- Drives the flippers and gripper fingers of a field robot, and must hold them with the power off. Three per robot, 300 a year.
- Datum: middle of the mesh; z along the worm.
- Bronze wheels, already cut for a single-start right-hand worm of 15 mm pitch diameter and 3.94 mm lead, module 1.25: one of 36 teeth at 30.1 mm centres, or two of 17 teeth at 18.2 mm.
- Two angular contact bearings, 8 × 22 × 7 mm, inner ends at z ±16. Their inner rings are 13 mm across.
- Motor shaft: hexagon, 4 mm across flats, entering at the +z end and reaching in to z 17.2.
- Everything lies in a 22 mm bore, closed at z ±23.
- Load: 1.2 N·m from the motor; 1.5 kN of thrust when a flipper is struck.
- Greased.

Sliding under load against bronze asks for a hard, smooth thread, so the worm is stainless 420, hardened after cutting. Journals and thread are cut in one chucking to run true, and the journals are ground afterwards.

The given lead makes an angle of 4.8° at the pitch diameter, shallow enough for friction to hold the wheel. The thread is 17.5 mm across and 18 mm long, about 4.6 turns.

Between thread and bearings the worm necks down to 11 mm. That is under the 11.9 mm root, so the tool runs out freely. The neck's end bears on the inner ring only: 1,500 N over the 45 mm² between 11 and 8 mm is 33 MPa.

A broached hexagon socket, 6 mm deep, takes the motor directly and saves a coupling. At its corners the 8 mm journal keeps 1.7 mm of wall.

The part in build123d (millimetres):

```python
"""Worm."""

from math import cos, pi, radians, sin, tan
from build123d import *

LEAD_IN = 0.5
HEX_PLAY = 0.05
MODULE = 1.25
WORM_PD = 15
LEAD_ANGLE = 4.8
FACE_MODULE = MODULE / cos(radians(LEAD_ANGLE))
WORM_LEAD = round(pi * FACE_MODULE, 2)
WORM_THREAD, WORM_SHOULDER, WORM_END, WORM_NECK, WORM_HEX = 9, 16, 23, 11, 4
WORM_BEARING = (8, 22, 7, 13)  # angular contact, face to face: each bears 4 kN of thrust, and gets 1.5 kN at most
X = Vector(1, 0, 0)
Z = Vector(0, 0, 1)
BELOW = (Align.CENTER, Align.CENTER, Align.MAX)
CUT = Mode.SUBTRACT


def frame(origin, z=Z, x=None):
    return Location(Plane(origin, x_dir=x, z_dir=z))


def polar(r, angle):
    return r * cos(radians(angle)), r * sin(radians(angle))


def spots(points, z, way=Z):
    return [frame((x, y, z), way, X) for x, y in points]


def sunk(places, depth):
    return [place * Pos(0, 0, -depth) for place in places]


def turned(profile, mode=Mode.ADD, fillets=()):
    """Revolves (diameter, z) corners about z; a third number breaks that corner. fillets: diameter, z and radius."""
    corners = [Vector(p[0] / 2, p[1]) for p in profile]
    points = []
    for k, p in enumerate(profile):
        here, beside = corners[k], (corners[k - 1], corners[(k + 1) % len(corners)])
        points += [here + (other - here).normalized() * p[2] for other in beside] if len(p) > 2 else [here]
    with BuildSketch(Plane.XZ) as section:
        Polygon(*points, align=None)
        for d, z, r in fillets:
            fillet(section.vertices().sort_by_distance((d / 2, z))[0], r)
    revolve(section.sketch, Axis.Z, mode=mode)


def outline(points, r=0, mode=Mode.ADD):
    """A polygon with rounded corners, in the sketch that is being built."""
    area = sum(a[0] * b[1] - a[1] * b[0] for a, b in zip(points, [*points[1:], points[0]]))
    with BuildSketch() as shape:
        Polygon(*(points if area > 0 else points[::-1]), align=None)
        if r:
            fillet(shape.vertices(), r)
    add(shape.sketch, mode=mode)


def prism(points, zs, r=0, mode=Mode.ADD, on=Plane.XY):
    with BuildSketch(on.offset(min(zs))) as section:
        outline(points, r)
    extrude(section.sketch, abs(zs[1] - zs[0]), dir=on.z_dir, mode=mode)


def hexagon(flats, z0, z1, mode=Mode.ADD):
    prism([polar(flats / 2 / cos(pi / 6), 60 * k) for k in range(6)], (z0, z1), mode=mode)


def drill(places, d, depth, point=False):
    with Locations(*places):
        Cylinder(d / 2, depth, align=BELOW, mode=CUT)
    if point:
        with Locations(*sunk(places, depth)):
            Cone(0, d / 2, d / 2 / tan(radians(70)), align=BELOW, mode=CUT)


WORM_TIP, WORM_ROOT = WORM_PD + 2 * MODULE, WORM_PD - 2.5 * MODULE


def worm_gap(d):
    """Width of the worm's groove at a diameter."""
    return WORM_LEAD / 2 + (d - WORM_PD) * tan(radians(20))


journal, neck = WORM_BEARING[0], WORM_NECK
half = [(WORM_TIP, WORM_THREAD, 1), (neck, WORM_THREAD), (neck, WORM_SHOULDER - 0.05), (journal, WORM_SHOULDER - 0.05),
        (journal, WORM_END - 0.2, LEAD_IN), (0, WORM_END - 0.2)]
with BuildPart() as turn:
    with BuildLine():
        path = Helix(WORM_LEAD, WORM_LEAD, WORM_PD / 2)
    with BuildSketch(Plane.XZ):
        outline([(d / 2, side * worm_gap(d) / 2) for d, side in ((WORM_ROOT, -1), (WORM_TIP + 0.6, -1), (WORM_TIP + 0.6, 1), (WORM_ROOT, 1))])
    sweep(path=path, is_frenet=True)
with BuildPart() as worm:
    turned([(d, -z, *edge) for d, z, *edge in half[::-1]] + half)
    for k in range(-3, 3):
        with Locations((0, 0, k * WORM_LEAD)):
            add(turn.part, mode=CUT)
    drill(spots([(0, 0)], WORM_END), WORM_HEX + HEX_PLAY, 8, point=True)
    hexagon(WORM_HEX + HEX_PLAY, WORM_END - 0.2 - 1.5 * WORM_HEX, WORM_END, CUT)

result = worm.part
```
